Inner frame of a 185 g folding camera drone, 100,000 a year. Coordinates in mm: x left, y aft, z up from the ground. Below, it meets a belly tray 38 wide, y -49.5 to 65.5, rim at z 9, screwed at (±15.6, -44). A battery 35 wide, top at z 23.6, slides in from aft to y -4.5; its 11 wide catch rises to z 25 at y 62.5, and a 12 x 5.2 plug comes down at (-5.5, -7.1). Front arms turn at (±25.5, -36) and stop 33° ahead of square: 7.2 bores, z 33.6 to 40.5, each over a pegged detent spring 2.2 high. The roof screws down there and at (±24.3, -52.5). A main board lies at z 33, holes (±13.5, -12 and 32.2); a video board hangs at z 19.8, holes (±10.6, -34); the camera hangs at z 30.8 from (±18, -65.2). On the nose floor, at z 31.9, stand the fascia, 1.2 thick with its front at y -73.4, and a light board, 0.8 thick with its front at y -59.8; a 3 mm video antenna lies across at y -52, z 34.4. Each motor's three 0.8 mm phase wires are clipped at (±16, -48) in front and (±19.55, 50.8) behind. Each rotor lifts 0.8 N, 81.5 from its pivot.

The battery and the camera set two levels, so I make one stepped piece in moulded ABS. The deck's underside at z 23.9 clears the battery by 0.3 mm. The nose floor has its underside at z 30.8, where the camera hangs. Its top is sunk from 31.9 to 31.4 under the arms, to leave the springs their 2.2 mm.

The arms turn on hollow 7 mm posts that rise 1.5 mm above the eyes, into the roof. A screw goes up inside each. Thrust bends a post with 0.8 x 81.5 = 65 N mm, or about 2 MPa. Shoulders 5.1 mm high stop the open arms, and walls brace them to the two nose posts.

The tunnel walls are 1.1 mm thick at their lower edge. Small ribs narrow the tunnel near its front, so that the battery is centred before it meets the plug. One window in the deck takes the catch and another locates the plug. Eight 9 mm holes lighten the deck. Everything draws up or down, so the mould needs no slides.

The part in FreeCAD (millimetres):

```python
"""Chassis."""

import math

import FreeCAD as App
import Part
from FreeCAD import Vector

WALL = 1.0
SHELL = 1.2
DRAFT = 1.0
FINE_DRAFT = 0.6  # ribs, bosses and bores
PLAY = 0.1
LEAD_IN = 0.4
BIG = {"pilot": 1.3, "clear": 1.9, "boss": 3.6, "well": 3.7}
SMALL = {"pilot": 1.1, "boss": 3.1}
HULL_Z = 9.0  # seam between belly cover and chassis
DECK_Z, DECK_TOP = 23.9, 25.0  # roof of the battery tunnel
FLOOR_Z, FLOOR_TOP = 30.8, 31.9  # floor of the nose
SHELF_Z, SHELF_TOP = 30.3, 31.4  # it is sunk under the front hinges
CHIN_TOP = 33.0
RIM_Z = 41.5  # lower edge of the hood
FRONT = {"pivot": (25.5, -36), "z": 28, "sweep": -33, "fold": 117.15, "root_z": 5.6, "root_top": 12.3, "shelf": SHELF_TOP}  # an arm folds until its cup meets the body
BEAM_HALF = 4.5
BEAM_Z = 0.5
EYE_RISE = 0.2
FLARE_HALF = 7.1
FLARE_OUT = 18
POST_D = 7.0
POST_FLOOR, POST_PROUD = 1.6, 1.5
COLLAR_D, SHIM_ROOM, END_PLAY = 8.3, 2.2, 0.3  # the shim presses the eye up against the top shell, so the play lies under it
SHIM_OUT = 6.9
SHIM_PEG_D, SHIM_PEG_R = 1.4, 5.6
HEEL_PEG_D = 1.8
STOP_H = 5.1
BRACE_T = 1.6
FLANK_Y = 0  # behind this y the cabin's sides reach down to the deck
NOSE_POST, NOSE_POST_D, NOSE_POST_TOP = (24.3, -52.5), 6, 40
FASCIA_FOOT = [(0, -73.4), (19.1, -73.0), (26.9, -67.2), (28.9, -56), (30.3, -44)]
LIGHT_BOARD_Y = -59.8
LIGHT_BOARD = (52, 9.4, 0.8)
HULL_HALF, HULL_WALL, HULL_FRONT, HULL_REAR, STEP_Y = 19, 1.1, -49.5, 65.5, -27
TUNNEL_HALF = HULL_HALF - HULL_WALL
SHELF_PLAN = [(31.4, -47.5), (32.6, -37), (31.2, -31.6), (26.8, -28.6), (19.3, -27.6), (0, -27.6)]
LEDGE_PLAN = [(0, -8), (19, -8), (21.2, -4), (21.4, 6), (24.3, 24), (24.3, 26.5), (0, 26.5)]
BELLY_SCREW, BELLY_BOSS_Z = (15.6, -44), 6.8
CABLE_HOLE, VIDEO_HOLE = (-18, -59.2), (0, -46.3)
FRONT_CLIP, REAR_CLIP, CLIP_GAP, CLIP_D = (16, -48), (19.55, 50.8), 0.75, 2  # they pinch the phase wires, which lie slack between eye and clip
GUIDE_RIB, GUIDE_RIB_Y = 0.15, (-3, 4, 9)  # centres the battery before its socket meets the blades
PLUG_WAY = (3.2, 5.4)  # lets a 3-way JST SH plug through
MAIN_Z = 33
MAIN_SCREWS = [(x, y) for y in (-12, 32.2) for x in (13.5, -13.5)]
SOCKETS = {"servo": (-3.5, -38.1)}
SWITCH_Y = -26.8
VIDEO_BOARD, VIDEO_Y, VIDEO_Z, VIDEO_SCREWS = (26, 22, 0.8), -33, 19, [(10.6, -1), (-10.6, -1)]
ANTENNA_D, ANTENNA_SADDLES = 3, (0.1, 0.36)  # the saddles stand at these shares of the length
VIDEO_ANTENNA_L, VIDEO_FEED = 27, (-7, -52, FLOOR_TOP + 2.5)  # half a wave at 5 GHz, across the nose
PACK_Y = -4.5
SOCKET_X = -5.5
PLUG = (12, 5.2)
BLADE_CONTACT = (0.6, 5, 2.2)
CONTACT_X = 2.5
LATCH_HALF = 6
LATCH_Y = 67
LATCH_PLAY = 0.4
TILT_Y = -66.5
BRACKET_SCREW = (18, 1.3)


def slope(degrees):
    return math.tan(math.radians(degrees))


def turned(points, degrees, centre=(0, 0)):
    c, s = math.cos(math.radians(degrees)), math.sin(math.radians(degrees))
    return [(centre[0] + x * c - y * s, centre[1] + x * s + y * c) for x, y in points]


def flipped(points):
    return [(-x, y) for x, y in reversed(points)]


def pair(spot):
    return [spot, (-spot[0], spot[1])]


def whole(half):
    """A symmetric outline from its half on the +x side."""
    return half + flipped([p for p in half if p[0]])


def span(x0, x1, y0, y1):
    return [(x0, y0), (x1, y0), (x1, y1), (x0, y1)]


def centred(size, x=0, y=0):
    return span(x - size[0] / 2, x + size[0] / 2, y - size[1] / 2, y + size[1] / 2)


def bar(a, b, thick):
    """Plan of a wall from a to b."""
    return turned(span(0, math.dist(a, b), -thick / 2, thick / 2), math.degrees(math.atan2(b[1] - a[1], b[0] - a[0])), a)


def inset(points, by):
    """The outline with each of its sides moved inward."""
    sides = list(zip(points, points[1:] + points[:1]))
    hand = math.copysign(1, sum(a[0] * b[1] - a[1] * b[0] for a, b in sides))
    normals = [Vector(a[1] - b[1], b[0] - a[0], 0).normalize() * hand for a, b in sides]
    shifts = [(m + n) * (by / (1 + m.dot(n))) for m, n in zip(normals[-1:] + normals, normals)]
    return [(x + s.x, y + s.y) for (x, y), s in zip(points, shifts)]


def sketch(points, z=0):
    """An outline at height z."""
    return Part.makePolygon([Vector(x, y, z) for x, y in points + points[:1]])


def pad(points, z0, z1, draft=DRAFT):
    """Extrudes an outline from z0 to z1; it narrows on the way by the draft."""
    if not draft:
        return Part.Face(sketch(points, z0)).extrude(Vector(0, 0, z1 - z0))
    lean = abs(z1 - z0) * slope(draft)
    return Part.makeLoft([sketch(points, z0), sketch(inset(points, lean), z1)], True, True)


def window(points, z0, z1, r=0):
    """A straight opening, its upright edges rounded to r."""
    block = pad(points, z0, z1, 0)
    if r:
        block = block.makeFillet(r, [e for e in block.Edges if e.BoundBox.ZLength > 0.1])
    return block


def boss(spots, d, z0, z1, draft=FINE_DRAFT):
    """Round bosses from z0, where they are d across, to z1."""
    low, height = min(z0, z1), abs(z1 - z0)
    if not draft:
        return [Part.makeCylinder(d / 2, height, Vector(x, y, low)) for x, y in spots]
    radii = [d / 2, d / 2 - height * slope(draft)]
    if z1 < z0:
        radii.reverse()
    return [Part.makeCone(radii[0], radii[1], height, Vector(x, y, low)) for x, y in spots]


def hole(spots, d, z0, z1):
    return boss(spots, d, z0, z1, 0)


def profile(points, half=60):
    """A side view, extruded right across."""
    outline = Part.makePolygon([Vector(-half, y, z) for y, z in points + points[:1]])
    return Part.Face(outline).extrude(Vector(2 * half, 0, 0))


def peg(spots, d, z0, z1, draft=0, tip=LEAD_IN):
    """Round pegs from z0 to their chamfered ends at z1."""
    neck = z1 - math.copysign(tip, z1 - z0)
    return boss(spots, d, z0, neck, draft) + boss(spots, d - 2 * abs(neck - z0) * slope(draft), neck, z1, 40)


def screw_post(part, spots, d, z0, z1, floor_z):
    """Hollow posts: the screw goes up inside and its head bears under the top."""
    part = part.fuse(peg(spots, d, z0, z1, FINE_DRAFT))
    part = part.cut(boss(spots, BIG["well"], z1 - POST_FLOOR, floor_z - 1, -FINE_DRAFT))
    return part.cut(hole(spots, BIG["clear"], z1 - POST_FLOOR - 1, z1 + 1))


def eye_top(arm):
    return arm["z"] + arm["root_top"] + EYE_RISE


def post_top(arm):
    return eye_top(arm) + POST_PROUD


def beside_arm(arm, points):
    """Points of the left arm's plan, with +y on its folding side, in the airframe."""
    hand = math.copysign(1, arm["fold"])
    return turned([(s, t * hand) for s, t in points], arm["sweep"], arm["pivot"])


def outer_flare(s):
    return FLARE_HALF - (FLARE_HALF - BEAM_HALF) * min(s / FLARE_OUT, 1)


def hinge_seat(part, arm, floor_z, anchor):
    """On both shelves: the post with its collar, the shim's peg holes and the shoulder that stops the open arm, braced to an anchor."""
    shelf = arm["shelf"]
    part = part.fuse(boss(pair(arm["pivot"]), COLLAR_D, shelf - PLAY, shelf + SHIM_ROOM - END_PLAY, DRAFT))
    part = screw_post(part, pair(arm["pivot"]), POST_D, shelf, post_top(arm), floor_z)
    for spot, d in zip(beside_arm(arm, [(SHIM_PEG_R, 0), (-SHIM_PEG_R, 0)]), (SHIM_PEG_D, HEEL_PEG_D)):
        part = part.cut(hole(pair(spot), d + PLAY, floor_z - 1, shelf + PLAY))
    lean = (arm["root_z"] - BEAM_Z + SHIM_ROOM) * slope(DRAFT)
    *stop, knee = beside_arm(arm, [(s, lean - outer_flare(s) - back) for s, back in ((4, 0), (9.5, 0), (9.3, 2), (3.6, 2.4), (7.8, 1))])
    for hand in (list, flipped):
        part = part.fuse(pad(hand(stop), shelf - PLAY, shelf + STOP_H))
        part = part.fuse(pad(hand(bar(knee, anchor, BRACE_T)), shelf - PLAY, shelf + STOP_H))
    return part


def chin_outline(gap):
    return inset(whole(FASCIA_FOOT), -gap)[:4]


def video_spots():
    return [(x, y + VIDEO_Y) for x, y in VIDEO_SCREWS]


def plug_outline(gap=0):
    """Plan of the battery plug's housing, from the root of its blades."""
    return inset(span(-PLUG[0] / 2, PLUG[0] / 2, -PLUG[1], 0), -gap)


def wire_clips():
    """Two posts on the nose's floor and a round finger beside the deck's edge, on each side."""
    (x, y), (rear_x, rear_y), finger = FRONT_CLIP, REAR_CLIP, DECK_TOP - DECK_Z
    clips = []
    for way in (1, -1):
        clips += peg(pair((x, y + way * (CLIP_GAP + CLIP_D) / 2)), CLIP_D, FLOOR_TOP - PLAY, FLOOR_TOP + 3)
    out = rear_x + (CLIP_GAP + finger) / 2 - 0.03
    for side in (out, -out):
        clips.append(Part.makeCylinder((finger - 0.04) / 2, 5.5, Vector(side, rear_y - 3.5, DECK_Z + finger / 2), Vector(0, 1, 0)))
    for hand in (list, flipped):
        clips.append(pad(hand(span(HULL_HALF - 0.5, out + finger / 2, rear_y + 1.3, rear_y + 3.3)), DECK_Z, DECK_TOP, 0))
    return clips


def make_chassis():
    """Battery tunnel and deck, with the raised floor of the nose that carries the front hinges; only the chin shows."""
    room = pad(span(-TUNNEL_HALF, TUNNEL_HALF, HULL_FRONT + HULL_WALL, HULL_REAR + 3), HULL_Z, FLOOR_Z, FINE_DRAFT)
    room = room.cut(profile([(STEP_Y - 1.2, FLOOR_Z + 1), (STEP_Y - 1.05, DECK_Z), (80, DECK_Z), (80, FLOOR_Z + 1)]))
    chassis = pad(span(-HULL_HALF, HULL_HALF, HULL_FRONT, HULL_REAR), HULL_Z, FLOOR_TOP, -FINE_DRAFT)
    chassis = chassis.cut(profile([(STEP_Y - 0.15, FLOOR_TOP + 1), (STEP_Y, DECK_TOP), (80, DECK_TOP), (80, FLOOR_TOP + 1)]))
    chassis = chassis.cut(room)
    chassis = chassis.fuse(pad(whole(LEDGE_PLAN), DECK_Z, DECK_TOP, 0))

    # nose floor, with the chin and two ribs that hold the fascia's foot between them
    floor = whole(chin_outline(WALL + PLAY) + SHELF_PLAN)
    chassis = chassis.fuse(pad(floor, FLOOR_Z, FLOOR_TOP, 0))
    chin = whole(chin_outline(WALL + PLAY) + [SHELF_PLAN[0]])
    chassis = chassis.fuse(pad(chin, FLOOR_TOP, CHIN_TOP - 0.3, 0))
    chassis = chassis.fuse(pad(chin, CHIN_TOP - 0.3, CHIN_TOP, 45))
    chassis = chassis.cut(window(inset(whole(FASCIA_FOOT), -PLAY), FLOOR_TOP, CHIN_TOP + 1))
    chassis = chassis.cut(window(centred((3.4, 1.2), 0, FASCIA_FOOT[0][1] + 0.4), FLOOR_TOP - 0.15, FLOOR_TOP + 1))  # room for the fascia's gate
    chassis = chassis.fuse([pad(centred((6, WALL), x, FASCIA_FOOT[0][1] + 2.35), FLOOR_TOP, CHIN_TOP, 0) for x in (10, -10)])

    # side walls under the hood, hinges and the posts of the nose
    wall = span(HULL_HALF - 1.6, HULL_HALF, STEP_Y - 0.5, FLANK_Y + 2)
    sunk_x, sunk_y = (v - SHIM_OUT - 0.3 for v in FRONT["pivot"])
    shelf = SHELF_PLAN[:-1] + [(sunk_x - SHELL, y) for _, y in (SHELF_PLAN[-1], SHELF_PLAN[0])]
    for hand in (list, flipped):
        chassis = chassis.fuse(pad(hand(shelf), SHELF_Z, FLOOR_Z, 0))
        chassis = chassis.cut(window(hand(span(sunk_x, 40, sunk_y, STEP_Y + 3)), SHELF_TOP, FLOOR_TOP + 1, r=2))
        chassis = chassis.fuse(pad(hand(wall), DECK_TOP - PLAY, RIM_Z - 0.3, FINE_DRAFT))
    chassis = hinge_seat(chassis, FRONT, SHELF_Z, NOSE_POST)
    chassis = screw_post(chassis, pair(NOSE_POST), NOSE_POST_D, FLOOR_TOP, NOSE_POST_TOP, FLOOR_Z)

    # bosses for the main board, the video board and the belly cover
    chassis = chassis.fuse(boss(MAIN_SCREWS, SMALL["boss"], MAIN_Z, DECK_TOP - PLAY, -FINE_DRAFT))
    chassis = chassis.cut(hole(MAIN_SCREWS, SMALL["pilot"], MAIN_Z - 7, MAIN_Z + 1))
    for y in (SWITCH_Y - 2, SOCKETS["servo"][1] - 1.5):  # these bear the board under the power switch and the front sockets
        chassis = chassis.fuse(pad(centred((12, SHELL), 0, y), FLOOR_TOP - PLAY, MAIN_Z, 0))
    chassis = chassis.fuse(boss(video_spots(), SMALL["boss"], VIDEO_Z + VIDEO_BOARD[2], FLOOR_Z + PLAY, -FINE_DRAFT))
    chassis = chassis.cut(hole(video_spots(), SMALL["pilot"], VIDEO_Z, VIDEO_Z + 7))
    chassis = chassis.fuse(boss(pair(BELLY_SCREW), BIG["boss"], BELLY_BOSS_Z + WALL, FLOOR_Z + PLAY, -FINE_DRAFT))
    corner = span(BELLY_SCREW[0], HULL_HALF - 0.5, BELLY_SCREW[1] - 0.5, BELLY_SCREW[1] + 0.5)
    chassis = chassis.fuse([pad(hand(corner), HULL_Z + 2, FLOOR_Z + PLAY, -FINE_DRAFT) for hand in (list, flipped)])
    chassis = chassis.cut(hole(pair(BELLY_SCREW), BIG["pilot"], BELLY_BOSS_Z, BELLY_BOSS_Z + 7))

    # ribs that centre the battery, clips for the phase wires, slots for the light board, saddles for the video antenna
    start, knee, end = GUIDE_RIB_Y
    rib = [(HULL_HALF - 0.6, start), (HULL_HALF - 0.6, end), (TUNNEL_HALF + 0.05, end), (TUNNEL_HALF - GUIDE_RIB, knee), (TUNNEL_HALF - GUIDE_RIB, start)]
    chassis = chassis.fuse([pad(hand(rib), HULL_Z + 1, DECK_Z + PLAY, -FINE_DRAFT) for hand in (list, flipped)])
    chassis = chassis.fuse(wire_clips())
    chassis = chassis.fuse([pad(centred((1.4, 3.6), x, LIGHT_BOARD_Y + LIGHT_BOARD[2] / 2), FLOOR_TOP - PLAY, FLOOR_TOP + 2.6, 0) for x in (10, -10)])
    chassis = chassis.cut(window(span(-12, 12, LIGHT_BOARD_Y - 0.15, LIGHT_BOARD_Y + LIGHT_BOARD[2] + 0.05), FLOOR_TOP, FLOOR_TOP + 4))
    x, y, z = VIDEO_FEED
    for share in ANTENNA_SADDLES:
        chassis = chassis.fuse(pad(centred((2, ANTENNA_D + 2 * WALL), x + share * VIDEO_ANTENNA_L, y), FLOOR_TOP - PLAY, z, 0))
    chassis = chassis.cut(Part.makeCylinder((ANTENNA_D + 0.05) / 2, VIDEO_ANTENNA_L / 2, Vector(x, y, z), Vector(1, 0, 0)))

    # camera screws, cable ways, the window that backs the battery plug, the battery's latch and lightening holes
    chassis = chassis.cut(hole(pair((BRACKET_SCREW[0], TILT_Y + BRACKET_SCREW[1])), BIG["clear"], FLOOR_Z - 1, FLOOR_TOP + 1))
    chassis = chassis.cut(window(centred(PLUG_WAY, *CABLE_HOLE), FLOOR_Z - 1, FLOOR_TOP + 1, r=0.5))
    chassis = chassis.cut(window(centred((14, 3.6), *VIDEO_HOLE), FLOOR_Z - PLAY, FLOOR_TOP + 1, r=1))
    seat = [(x + SOCKET_X, y + PACK_Y) for x, y in plug_outline(PLAY)]
    chassis = chassis.cut(window(seat, DECK_Z - 1, DECK_TOP + 1))
    chassis = chassis.cut(pad(seat, DECK_TOP - LEAD_IN, DECK_TOP + PLAY, -45))
    chassis = chassis.cut(window(centred((2 * CONTACT_X + 2.6, BLADE_CONTACT[1] + 2), SOCKET_X, PACK_Y + BLADE_CONTACT[1] / 2), DECK_Z - 1, DECK_TOP + 1, r=0.5))
    chassis = chassis.cut(window(span(-LATCH_HALF, LATCH_HALF, PACK_Y + LATCH_Y - 3.5, PACK_Y + LATCH_Y + LATCH_PLAY), DECK_Z - 1, DECK_TOP + 1))
    chassis = chassis.cut(hole([(x, y) for y in (9, 21, 33, 45) for x in (-6.5, 6.5)], 9, DECK_Z - 1, DECK_TOP + 1))
    return chassis.removeSplitter()


result = make_chassis()
Part.show(result)
```
